- Four of these guide a lifting table. Each slides on a fixed, hardened 30 mm rod, and together they resist tilting.
- Datum: top face of the module's base.
- Rods: 140 mm apart on a square, ends 177 mm up, with a 1 mm chamfer.
- Table: underside 199.5 mm up at its lowest, travel 60 mm, 12 mm thick. It can be counterbored and drilled.
- Rubber buffers 4 mm thick lie round the rods and stop the part at the bottom.
- Bushes: sintered bronze, 30 bore and 20 long, stocked with 38 and 35 mm outside.
- Room: a round deck opening of 270 mm, and a 60 mm square gearbox between two of the rods, its axis 20 mm outside their line.
- Load: 96 N m of tilt each, with the table raised.
- Low moving mass is wanted. 800 a year.

A hollow column, closed at the top, is turned from 50 mm aluminium 6061 bar. It is light, and the bronze bushes do the sliding.

The bushes lie 91 mm apart, as far as the rod allows: with the table up, the upper one ends 176 mm above the base, where the rod's chamfer starts. So 96 N m gives about 1,060 N per bush, 1.8 MPa on 30 x 20 mm.

The lower seat is 38 mm and the upper 35, so the upper bush passes through the lower seat. Both seats are bored from one end in one chucking, which keeps them in line.

The bore runs on to 175 mm, 2 mm above the rod's end at the lowest position. The solid top takes an M12 thread 22 mm long, and a 46 mm spigot centres it in the table. A 3 mm vent lets out the air that the rod would otherwise compress.

The model, in CadQuery:

```python
"""Post. z = 0 is its lower end, which lies 4 mm above the module's base when the table is down."""

import math
import cadquery as cq

SLIP = 0.02  # off the radius of a spigot in an H7 bore
LEAD_IN = 0.5
POST_D = 50
POST_L = 195
POST_SPIGOT = 46
POST_SPIGOT_L = 2
POST_ROOM = 32
POST_ROOM_L = 175
POST_VENT = 3
BUSH_L = 20
BUSH_RELIEF = 36
BUSHES = [(38, 21), (35, 112)]  # seat and shoulder of the lower and the upper bush, 91 apart
POST = [(BUSHES[0][0] / 2, 0, 1), (POST_D / 2, 0, 1), (POST_D / 2, POST_L, LEAD_IN), (POST_SPIGOT / 2 - SLIP, POST_L), (POST_SPIGOT / 2 - SLIP, POST_L + POST_SPIGOT_L, LEAD_IN),
        (6, POST_L + POST_SPIGOT_L), (6, POST_ROOM_L), (POST_ROOM / 2, POST_ROOM_L), (POST_ROOM / 2, BUSHES[1][1]), (BUSHES[1][0] / 2, BUSHES[1][1]),
        (BUSHES[1][0] / 2, BUSHES[1][1] - BUSH_L), (BUSH_RELIEF / 2, BUSHES[1][1] - BUSH_L - 2), (BUSH_RELIEF / 2, BUSHES[0][1]), (BUSHES[0][0] / 2, BUSHES[0][1])]


def corners(profile):
    """The points of a closed (r, z) profile; a third number chamfers that corner."""
    points = []
    for k, (r, z, *size) in enumerate(profile):
        if not size:
            points.append((r, z))
            continue
        for other in (profile[k - 1], profile[(k + 1) % len(profile)]):
            length = math.dist((r, z), other[:2])
            points.append((r + size[0] * (other[0] - r) / length, z + size[0] * (other[1] - z) / length))
    return points


POST_VENT_Z = POST_ROOM_L - 4


def make_post():
    post = cq.Workplane("XZ").polyline(corners(POST)).close().revolve(360, (0, 0), (0, 1))
    vent = cq.Workplane("YZ").center(0, POST_VENT_Z).circle(POST_VENT / 2).extrude(-POST_D / 2)  # vent, on the inner side
    return post.cut(vent)


result = make_post()
```
